Four batteries of a cargo drone feed twelve motors through one positive conductor. Design it for 50 aircraft a year.

Datum: aircraft centre, x across, y forward. All contacts lie in one level plane.

- Battery sockets: M6 terminals at x ±111.5, y 76 and -136, which meet the top face.
- Motor fuses: M5 terminals at x ±13, ±39 and ±65, at y 293 and again at y -293, on the top face. Contact washers are 11 mm across. The fuses' bodies begin at y ±300 and hang 3.5 mm below the top face.
- One M4 tap of 3 A near the middle of each fuse row.
- At y ±230 it passes through notches 52 mm wide in cross members of the frame, which are metal.
- The negative conductor runs 11 mm below. From it, bare posts 16 mm across rise to the sockets at x ±111.5, y 100 and -160.

Loaded hover takes 450 A in all, and full throttle 1,085 A for short bursts, shared equally by the motors. With one battery missing, the other three share the load. Nominal voltage is 66.6 V. Damp air is normal.

With every contact in one plane, the conductor can be a flat blank: 3 mm copper, laser-cut, with no bends or joints to heat up. It is tinned for the contacts, and coated elsewhere against the frame and the negative side.

Each row of fuses draws half of the current, 543 A at full throttle. From the sockets to the row the spine is 36 mm wide, 108 mm²: 5.0 A/mm² in a burst and 2.1 in hover. It passes the 52 mm notches with 8 mm a side.

Between the battery pairs little flows while all four work. With one missing, each of the others gives 362 A, so 543 - 362 = 181 A crosses over. There 20 mm is enough, at 3.0 A/mm², and saves copper.

The arms to the sockets are 20 mm wide and carry 271 A, 4.5 A/mm², or 362 A and 6.0 A/mm² in a burst with one battery missing. They pass the negative posts with 6 mm. The fuse heads are 146 x 20 mm, and their holes lie 6 mm from the outer edge, which just seats the 11 mm washers and stays 1 mm short of the fuses' bodies. A 5.4 mm hole in each head takes a clinch nut for the tap. Corners have 4 mm radii.

CAD program (build123d, mm):

```python
"""Plus busbar."""

from build123d import *

FRAME_Z, FRAME_H = 703, 64
CLEAR = {3: 3.4, 4: 4.5, 5: 5.5, 6: 6.6, 8: 9, 12: 13.5}
STANDOFF_D = 4.2
CLINCH = {3: (STANDOFF_D, 6.3, 1.5), 4: (5.4, 7.9, 2)}  # shank, body across and high
DECK_T = 2
DECK_TOP = FRAME_H + DECK_T
PACK_L = 230
PACK_X = 111.5
PACK_Y = (260, -320)
PLUG_OFF = 57
POLE_Y = 12
BUS_T = 3
BUS_W = 36
BUS_TAB_W = 20
PLUS_Y = 289
FUSE_Y = 293
FUSE_PITCH = 26
CUT = Mode.SUBTRACT
BOTH = (1, -1)
TURN = Rot(0, 0, 180)


def mirrored(points):
    return [(s * x, *rest) for x, *rest in points for s in BOTH]


def raised(points, z):
    return [Pos(x, y, z) for x, y in points]


def on(frames, places):
    return [frame * place for frame in frames for place in places]


def plan(places):
    return [tuple(place.position)[:2] for place in places]


def both_ends(points):
    return [(s * x, s * y) for s in BOTH for x, y in points]


FRAME = Pos(0, 0, FRAME_Z)
DECK = FRAME * Pos(0, 0, DECK_TOP)
TRAYS = [DECK * Pos(0, PACK_Y[0]), DECK * Pos(0, PACK_Y[1]) * TURN]
PACK_SOCKETS = on(TRAYS, raised(mirrored([(PACK_X, -PACK_L / 2 - PLUG_OFF)]), -DECK_T))
PLUS_POLES, MINUS_POLES = (plan(on(PACK_SOCKETS, [Pos(0, y)])) for y in (-POLE_Y, POLE_Y))
FUSE_AT = [((n - 2.5) * FUSE_PITCH, FUSE_Y) for n in range(6)]
PLUS_TAP = (0, PLUS_Y)
head = PLUS_Y
terminals = FUSE_AT
poles = PLUS_POLES
feed = PLUS_TAP

front, rear = (y for x, y in poles[::2])
with BuildPart() as bar:
    with BuildSketch() as sketch:
        Rectangle(BUS_TAB_W, 2 * head)
        with Locations((0, front)):
            Rectangle(BUS_W, head - front, align=(Align.CENTER, Align.MIN))
        with Locations((0, rear)):
            Rectangle(BUS_W, head + rear, align=(Align.CENTER, Align.MAX))
        with GridLocations(0, 2 * head, 1, 2):
            Rectangle(2 * terminals[-1][0] + BUS_TAB_W - 4, BUS_TAB_W)
        with Locations((0, front), (0, rear)):
            Rectangle(2 * PACK_X + BUS_TAB_W, BUS_TAB_W)
        fillet(sketch.vertices(), 4)
        for d, holes in ((CLEAR[5], both_ends(terminals)), (CLEAR[6], poles), (CLINCH[4][0], both_ends([feed]))):
            with Locations(*holes):
                Circle(d / 2, mode=CUT)
    extrude(amount=BUS_T)

result = bar.part
```
